The boom of a hanging sensor pod turns in two sealed ball bearings, 15 x 24 x 5 mm, and this part holds them. It hangs under a 2 mm plate with a 26.1 mm hole and four M3 clearance holes on a 17 mm radius, 45° from the plate's long side. Below the plate there are 31 mm to the floor, and from 15 mm down it stands in an opening 57 mm across. The boom pulls down with 24 N through the upper bearing's inner ring and tilts with up to 0.5 N m. Damp air reaches it. Forty are built a year.

Tilting decides the length: the farther apart the bearings, the less each one carries. In 31 mm of depth I can set their centres 23 mm apart, which turns 0.5 N m into 22 N on each.

The housing is turned from 6061 and anodised, with a 23.99 mm seat in each end for a light press. Between the seats the bore narrows to 22.6 mm and leaves a 0.7 mm shoulder for each outer ring. The upper shoulder carries the boom's pull.

Outside, the body is 26 mm, which leaves 1 mm of wall round the bearings. It rises 2 mm through the plate's hole and centres itself there. A 41 mm flange, 3 mm thick, lies against the plate's underside and is tapped for four M3 screws, which are driven from above.

CAD program (CadQuery, mm):

```python
"""Pan housing."""

import math
import cadquery as cq

PRESS = 0.01
PAN_BEARING, PAN_BEARINGS, HOUSING_D, HOUSING_FLANGE, HOUSING_SCREW_R = (15, 24, 5), (-6, -29), 26, (41, 3), 17  # two 6802, heights of their lower faces from the plate's underside
CARRIER_T = 2


def chamfered(points):
    """A corner (a, b, c) is broken by c."""
    out = []
    for before, here, after in zip([points[-1], *points], points, [*points[1:], points[0]]):
        if len(here) == 2:
            out.append(here)
            continue
        for other in (before, after):
            share = here[2] / math.dist(here[:2], other[:2])
            out.append((here[0] + (other[0] - here[0]) * share, here[1] + (other[1] - here[1]) * share))
    return out


PAN_SEAT = (PAN_BEARING[1] - PRESS) / 2
PAN_HOUSING = [(PAN_SEAT, PAN_BEARINGS[1], 0.3), (HOUSING_D / 2, PAN_BEARINGS[1], 0.3), (HOUSING_D / 2, -HOUSING_FLANGE[1]), (HOUSING_FLANGE[0] / 2, -HOUSING_FLANGE[1], 0.3), (HOUSING_FLANGE[0] / 2, 0),
               (HOUSING_D / 2, 0), (HOUSING_D / 2, CARRIER_T, 0.3), (PAN_SEAT, CARRIER_T, 0.3), (PAN_SEAT, PAN_BEARINGS[0]), (PAN_SEAT - 0.7, PAN_BEARINGS[0]),
               (PAN_SEAT - 0.7, PAN_BEARINGS[1] + PAN_BEARING[2]), (PAN_SEAT, PAN_BEARINGS[1] + PAN_BEARING[2])]


def make_pan_housing():
    return (
        cq.Workplane("XZ")
        .polyline(chamfered(PAN_HOUSING))
        .close()
        .revolve(360, (0, 0), (0, 1))
        .copyWorkplane(cq.Workplane("XY"))
        .polarArray(HOUSING_SCREW_R, 45, 360, 4)
        .hole(3)
    )


result = make_pan_housing()
```
